Design the drive-end shield of a 125 kg spindle motor, 1,000 a year, which holds the fixed bearing (4.5 kN radial) and mounts the motor by a flange (pilot 250 j6 x 4 mm, four 18 mm holes on 300 mm) and by two feet with 14 mm holes 216 mm apart, on a base 132 mm below the axis. Measured back from the flange face, the 110 x 27 mm bearing starts at 19 mm, a cap with a 3.3 mm long spigot and four M6 threads on a 124 mm circle clamps it from behind, and a housing bored 218 mm butts at 45 mm, located by a 5 mm dowel 118 mm above the axis and drawn up by four M10 rods on the diagonals of a 250 mm circle. A shaft ring, 74 mm across for 6 mm and then 60 mm to a depth of 12 mm, turns in the mouth at 7,500 rpm amid coolant mist, and winding heads, rings 150 mm inside and 196 mm outside, reach forward to 47 mm.

The shield joins bearing, flange and feet, so I make them one piece in cast iron. Sand casting suits 1,000 a year, with 1.2° of draft and 3 mm of stock on machined faces.

The flange is 260 mm square, which keeps it 2 mm above the base, and 13 mm thick. The hub is 140 mm across and leaves 15 mm of iron round the bearing. A 10 mm wall with eight 8 mm ribs carries the load out to the barrel, clear of the winding heads.

The bearing seat and the 217.9 mm rear spigot are ground in one holding, so the shaft runs true to the housing. The mouth is stepped and leaves 0.5 mm round the ring, a long path for mist without rubbing. The cap's screws pass through from the front, in counterbores with room for seals. The feet are 12 mm thick, with their holes 30 mm behind the flange face.

The part in CadQuery (millimetres):

```python
"""Front shield. Flange, barrel, fixed bearing's seat and front feet; the flange face lies at z = 0."""

import math
import cadquery as cq

SHAFT_HEIGHT = 132  # IEC 60072 frame 132
PITCH = {2.5: 0.45, 3: 0.5, 4: 0.7, 5: 0.8, 6: 1, 10: 1.5, 16: 2}
CLEARANCE = {3: 3.4, 4: 4.5, 5: 5.5, 6: 6.6, 10: 11}
DRILL_POINT = 140
LEAD_IN = 1  # chamfer on the bearing seat, the pilot and the spigot
SAND_STOCK, SAND_DRAFT = 3, 1.2  # sand castings: machining stock, degrees of draft
HOUSING_FRONT = -45
CORNER_RIB_W = 30
CHANNEL_W = 12
FRONT_SPIGOT_D = 218
SPIGOT_L = 9
SPIGOT_PLAY = 0.08
DOWEL_D = 5
DOWEL_IN = 8
DOWEL_AT = (0, 118)
TIE_R = 125
TIE_D = 10
FLANGE, FLANGE_CORNER, FLANGE_T = 260, 23, 13
PILOT_D, PILOT_H = 250, 4
FLANGE_PCD, FLANGE_HOLE, SPOT_FACE_D, SPOT_FACE_DEEP = 300, 18, 26, 1.5
BARREL_R, FRONT_ROOM_R = 125, 103
LUG_TOP, LUG_DIP, CHANNEL_END = 137.5, 4, -26
TIE_THREAD_L = 17.5
FACE_RECESS_R, FACE_RECESS_DEEP, FACE_BOSS_R = 113, 5, 74
FRONT_WALL_Z, FRONT_HUB_R, FRONT_HUB_Z = -15, 70, -49
RIB_T, FRONT_RIBS, FRONT_RIB_Z = 8, 8, -36
FRONT_RELIEF_D, FRONT_RELIEF_Z = 96, -14
CAP_PCD = 124
CAP_SEAL_Z = -7.5
CAP_COUNTERBORE = 12
FOOT_SPAN, FOOT_HOLE, FOOT_T, FOOT_TOE = 216, 14, 12, 125
FOOT_WEB, FOOT_WEB_TOP = (72, 86), -90
FRONT_FOOT_END = -43
FRONT_FOOT_HOLE_Z = -30
FRONT_BEARING, FRONT_BEARING_X = (50, 110, 27, 69, 95), -46  # 6310, fixed
LABYRINTH_D = 74
LABYRINTH_T = 6
SLEEVE_D = 60
LABYRINTH_GAP = 0.5


def tan(angle):
    return math.tan(math.radians(angle))


def outline(corners):
    """A sketch through corners (x, y), or (x, y, radius) where they are rounded."""
    anticlockwise = sum(a[0] * b[1] - b[0] * a[1] for a, b in zip(corners, corners[1:] + corners[:1])) > 0
    points = [cq.Vector(c[0], c[1], 0) for c in corners[:: 1 if anticlockwise else -1]]
    sketch = cq.Sketch().face(cq.Wire.makePolygon(points, close=True))
    for x, y, radius in (c for c in corners if len(c) == 3):
        sketch = sketch.reset().vertices(cq.NearestToPointSelector((x, y, 0))).fillet(radius)
    return sketch.reset()


def turned(corners):
    """A round piece, from half its section as (radius, z)."""
    return cq.Workplane("XZ").placeSketch(outline(corners)).revolve(360, (0, 0, 0), (0, 1, 0))


def octagon(half, corner, radius=None):
    flat = half - corner
    corners = [(half, flat), (flat, half), (-flat, half), (-half, flat), (-half, -flat), (-flat, -half), (flat, -half), (half, -flat)]
    return [(*c, radius) for c in corners] if radius else corners


def point_of(d):
    return d / 2 / tan(DRILL_POINT / 2)


def drilled(d, depth):
    """A blind hole, down from z = 0."""
    return turned([(0, 0), (d / 2, 0), (d / 2, -depth), (0, -depth - point_of(d))])


def tapped(d, depth):
    """A blind thread, down from z = 0; its core hole runs two pitches deeper."""
    return drilled(d - PITCH[d], depth + 2 * PITCH[d]).union(cq.Workplane("XY").circle(d / 2).extrude(-depth))


def from_below(x, y, z):
    return cq.Workplane(cq.Plane(origin=(x, y, z), xDir=(1, 0, 0), normal=(0, 0, -1)))


def foot_outline():
    """A foot as cast, with stock under its sole."""
    sole, top = -SHAFT_HEIGHT - SAND_STOCK, FOOT_T - SHAFT_HEIGHT
    return outline([(FOOT_WEB[0], FOOT_WEB_TOP), (FOOT_WEB[0], sole), (FOOT_TOE, sole), (FOOT_TOE, top, 3), (FOOT_WEB[1], top, 4), (FOOT_WEB[1], FOOT_WEB_TOP)])


def foot_cuts(z):
    """What is machined off a pair of feet: the soles and the bolt holes."""
    soles = cq.Workplane("XY").box(FLANGE + 10, 10, 80).translate((0, -SHAFT_HEIGHT - 5, z))
    holes = (
        cq.Workplane("XZ", origin=(0, -SHAFT_HEIGHT - 1, z))
        .pushPoints([(FOOT_SPAN / 2, 0), (-FOOT_SPAN / 2, 0)])
        .circle(FOOT_HOLE / 2)
        .extrude(-(FOOT_T + 3))
    )
    return soles.union(holes)


def front_shield_casting():
    """Parted at the back of the flange."""
    lean, back, joint = tan(SAND_DRAFT), -FLANGE_T, HOUSING_FRONT - SAND_STOCK
    spigot_end, hub_end, pilot = HOUSING_FRONT - SPIGOT_L - SAND_STOCK, FRONT_HUB_Z - SAND_STOCK, PILOT_H + SAND_STOCK
    seat, shoulder, hole = FRONT_BEARING[1] / 2 - SAND_STOCK, FRONT_BEARING_X + FRONT_BEARING[2] - SAND_STOCK, SLEEVE_D / 2 - SAND_STOCK
    half, dip = CORNER_RIB_W / 2, LUG_TOP - LUG_DIP
    parting = cq.Workplane("XY", origin=(0, 0, back))

    casting = parting.placeSketch(outline(octagon(FLANGE / 2, FLANGE_CORNER, 3))).extrude(FLANGE_T + SAND_STOCK, taper=SAND_DRAFT)
    casting = casting.union(turned([(0, SAND_STOCK), (PILOT_D / 2 + SAND_STOCK, SAND_STOCK), (PILOT_D / 2 + SAND_STOCK - 0.5, pilot), (0, pilot)]))
    barrel = [(0, back + 1), (BARREL_R + 4, back + 1), (BARREL_R + 4, back), (BARREL_R, back, 3), (BARREL_R + (joint - back) * lean, joint), (FRONT_SPIGOT_D / 2 + SAND_STOCK, joint), (FRONT_SPIGOT_D / 2 + SAND_STOCK - 0.5, spigot_end), (0, spigot_end)]
    casting = casting.union(turned(barrel))

    lug_corners = [(110, -half), (LUG_TOP, -half, 2), (LUG_TOP, -7, 2), (dip, -4, 2), (dip, 4, 2), (LUG_TOP, 7, 2), (LUG_TOP, half, 2), (110, half)]
    lug = parting.placeSketch(outline(lug_corners)).extrude(joint - back, taper=SAND_DRAFT)
    for angle in (45, 135, 225, 315):  # twin ribs round each tie rod
        casting = casting.union(lug.rotate((0, 0, 0), (0, 0, 1), angle))

    foot = parting.placeSketch(foot_outline()).extrude(FRONT_FOOT_END - back, taper=SAND_DRAFT)
    casting = casting.union(foot).union(foot.mirror("YZ"))

    recess = [(0, pilot), (0, SAND_STOCK), (FACE_BOSS_R, SAND_STOCK), (FACE_BOSS_R + 2, -FACE_RECESS_DEEP, 3), (FACE_RECESS_R - 2, -FACE_RECESS_DEEP, 3), (FACE_RECESS_R, pilot)]
    casting = casting.cut(turned(recess))
    room = [(0, spigot_end), (FRONT_ROOM_R, spigot_end), (FRONT_ROOM_R - 1.5, FRONT_WALL_Z, 5), (FRONT_HUB_R + 1.5, FRONT_WALL_Z, 5), (FRONT_HUB_R, hub_end), (seat, hub_end)]
    casting = casting.cut(turned(room + [(seat - 1, shoulder, 3), (hole + 0.5, shoulder), (hole, back), (hole + 0.5, SAND_STOCK), (0, SAND_STOCK)]))

    ribs = (
        cq.Workplane("XY", origin=(0, 0, FRONT_WALL_Z + 1))
        .polarArray((FRONT_HUB_R + FRONT_ROOM_R) / 2, 0, 360, FRONT_RIBS)
        .rect(FRONT_ROOM_R - FRONT_HUB_R + 4, RIB_T)
        .extrude(FRONT_RIB_Z - FRONT_WALL_Z - 1, taper=2)
    )
    return casting.union(ribs)


pilot, spigot, end = PILOT_D / 2, (FRONT_SPIGOT_D - SPIGOT_PLAY) / 2, HOUSING_FRONT - SPIGOT_L
seat, shoulder, mouth = FRONT_BEARING[1] / 2, FRONT_BEARING_X + FRONT_BEARING[2], LABYRINTH_D / 2 + LABYRINTH_GAP
step, neck = -LABYRINTH_T - LABYRINTH_GAP, SLEEVE_D / 2 + LABYRINTH_GAP

face = [(0, 0), (90, 0), (90, PILOT_H), (pilot - LEAD_IN, PILOT_H), (pilot, PILOT_H - LEAD_IN), (pilot, 0), (200, 0), (200, 20), (0, 20)]
joint = [(0, FRONT_HUB_Z), (90, FRONT_HUB_Z), (90, end), (spigot - LEAD_IN, end), (spigot, end + LEAD_IN), (spigot, HOUSING_FRONT), (200, HOUSING_FRONT), (200, -70), (0, -70)]
bore = [(0, 0), (mouth, 0), (mouth, step), (neck, step), (neck, FRONT_RELIEF_Z), (FRONT_RELIEF_D / 2, FRONT_RELIEF_Z), (FRONT_RELIEF_D / 2, shoulder)]
bore += [(seat, shoulder), (seat, FRONT_HUB_Z + LEAD_IN), (seat + LEAD_IN, FRONT_HUB_Z), (0, FRONT_HUB_Z)]
shield = front_shield_casting().cut(turned(face)).cut(turned(joint)).cut(turned(bore))

shield = (
    shield.copyWorkplane(cq.Workplane("XY"))
    .polarArray(CAP_PCD / 2, 45, 360, 4)
    .cboreHole(CLEARANCE[6], CAP_COUNTERBORE, -CAP_SEAL_Z, -FRONT_HUB_Z)
)
shield = (
    shield.copyWorkplane(from_below(0, 0, -FLANGE_T))
    .polarArray(FLANGE_PCD / 2, 45, 360, 4)
    .cboreHole(FLANGE_HOLE, SPOT_FACE_D, SPOT_FACE_DEEP, FLANGE_T)
)

channels = (
    cq.Workplane("XY", origin=(0, 0, CHANNEL_END))
    .polarArray(TIE_R + 7, 45, 360, 4)
    .slot2D(14 + CHANNEL_W, CHANNEL_W)
    .extrude(HOUSING_FRONT - CHANNEL_END)
)
tie_thread = tapped(TIE_D, TIE_THREAD_L).val()
tie_threads = from_below(0, 0, CHANNEL_END).polarArray(TIE_R, 45, 360, 4).eachpoint(lambda loc: tie_thread.moved(loc), True)
dowel = drilled(DOWEL_D + 0.1, DOWEL_IN).val()
dowel_hole = from_below(*DOWEL_AT, HOUSING_FRONT).pushPoints([(0, 0)]).eachpoint(lambda loc: dowel.moved(loc), True)
shield = shield.cut(channels).cut(tie_threads).cut(dowel_hole).cut(foot_cuts(FRONT_FOOT_HOLE_Z))

result = shield
```
